On top of a 2 m high printer frame we need a stand for a filament spool, 300 mm across, 104 mm wide and 2.9 kg full. The spool turns on a loose spindle with a 51 mm body, 140 mm long, and 16 mm journals to a full length of 170 mm; both lift out together when the spool is changed. The stand sits on a level beam 40 mm wide, with one slot for M8 nuts along its centreline. From that line, the spindle's axis must lie 78 mm toward the middle of the machine, so that filament runs down inside. A hook on the beam's front face comes over the stand's front edge, 26 mm in front of the centreline and 28 mm above the beam, against tipping. Room temperature. 10 a year.

The spool hangs inboard of its beam, so tipping decides the base. About 33 N of spool and spindle, 58 mm beyond the beam's inner edge, makes 1.9 N m. Two M8 screws, 188 mm apart on the slot's line, and the hook over the front rim share it.

The spindle lies 165 mm up. With a 150 mm spool radius the spool's lowest point stays 15 mm above the level of the beam's top, over a window in the 8 mm floor. Two cheeks, 11 mm thick and 142 mm apart, clear the spindle's body by 1 mm a side. Their notches open upward with a flare, so spindle and spool drop in from above. Ribs brace the cheeks sideways against a 28 mm high rim.

It is PETG, filament printed standing on its base, 220 x 208 mm. The spool's weight then presses the layers together. Six perimeters strengthen the walls, and the window saves material.

The part in CadQuery (millimetres):

```python
"""Spool holder. The origin is the middle of its underside, below the spindle's axis, which runs along X.
The beam's slot lies 78 mm toward -Y, and the middle of the machine toward +Y."""

import math
import cadquery as cq

CELL = 40
LONG = 800
SHORT = 400
TAN30 = math.tan(math.radians(30))
CORNER_Y = (LONG + 2 * SHORT) * TAN30 / 2
SIDE_R = CORNER_Y + CELL
FOOT_T = 8  # the floor, held down by the M8 screws
HOLDER_Y = -444
HOLDER_W = 220
HOLDER_L = 208
HOLDER_RIM = 28
WINDOW_W, WINDOW_L, CHEEK_T, SPINDLE_H, HOLDER_SCREW_X = 142, 112, 11, 165, 94
JOURNAL_D = 16
CLEAR = {2.9: 3.3, 3: 3.4, 4: 4.5, 5: 5.5, 8: 9}


def block(width, length, z0, z1, r):
    """A box centred on the Z axis, with its upright edges rounded."""
    return (
        cq.Workplane("XY", origin=(0, 0, z0))
        .rect(width, length)
        .extrude(z1 - z0)
        .edges("|Z")
        .fillet(r)
    )


def mirrored(points):
    """A half outline and its mirror image in x."""
    return [*points, *[(-x, y) for x, y in reversed(points) if x]]


HOLDER_SCREW_Y = -SIDE_R - CELL / 2 - HOLDER_Y

holder = (
    block(HOLDER_W, HOLDER_L, 0, HOLDER_RIM, 8)
    .cut(block(HOLDER_W - 8, HOLDER_L - 8, FOOT_T, HOLDER_RIM, 4))
    .cut(block(WINDOW_W, WINDOW_L, 0, FOOT_T, 3))
)

cheek = WINDOW_W / 2 + CHEEK_T
for s in (-1, 1):
    holder = holder.union(
        cq.Workplane("YZ", origin=(s * WINDOW_W / 2, 0, 0))
        .polyline(mirrored([(HOLDER_L / 2 - 2, FOOT_T), (HOLDER_L / 2 - 2, HOLDER_RIM), (28, SPINDLE_H + 14)]))
        .close()
        .extrude(s * CHEEK_T)
    )
    for y in (-40, 40):  # ribs
        holder = holder.union(
            cq.Workplane("XZ", origin=(0, y, 0))
            .polyline([
                (s * cheek, FOOT_T),
                (s * (HOLDER_W / 2 - 2), FOOT_T),
                (s * (HOLDER_W / 2 - 2), HOLDER_RIM),
                (s * cheek, SPINDLE_H - 30),
            ])
            .close()
            .extrude(2, both=True)
        )

holder = holder.cut(
    cq.Workplane("XY")
    .pushPoints([(-HOLDER_SCREW_X, HOLDER_SCREW_Y), (HOLDER_SCREW_X, HOLDER_SCREW_Y)])
    .circle(CLEAR[8] / 2)
    .extrude(FOOT_T)
)

notch = JOURNAL_D / 2 + 0.25
holder = holder.cut(
    cq.Workplane("YZ")
    .moveTo(-notch, SPINDLE_H + 0.25)
    .threePointArc((0, SPINDLE_H + 0.25 - notch), (notch, SPINDLE_H + 0.25))
    .lineTo(notch, SPINDLE_H + 10)
    .lineTo(notch + 4, SPINDLE_H + 14)
    .lineTo(-notch - 4, SPINDLE_H + 14)
    .lineTo(-notch, SPINDLE_H + 10)
    .close()
    .extrude(HOLDER_W, both=True)
)

result = holder
```
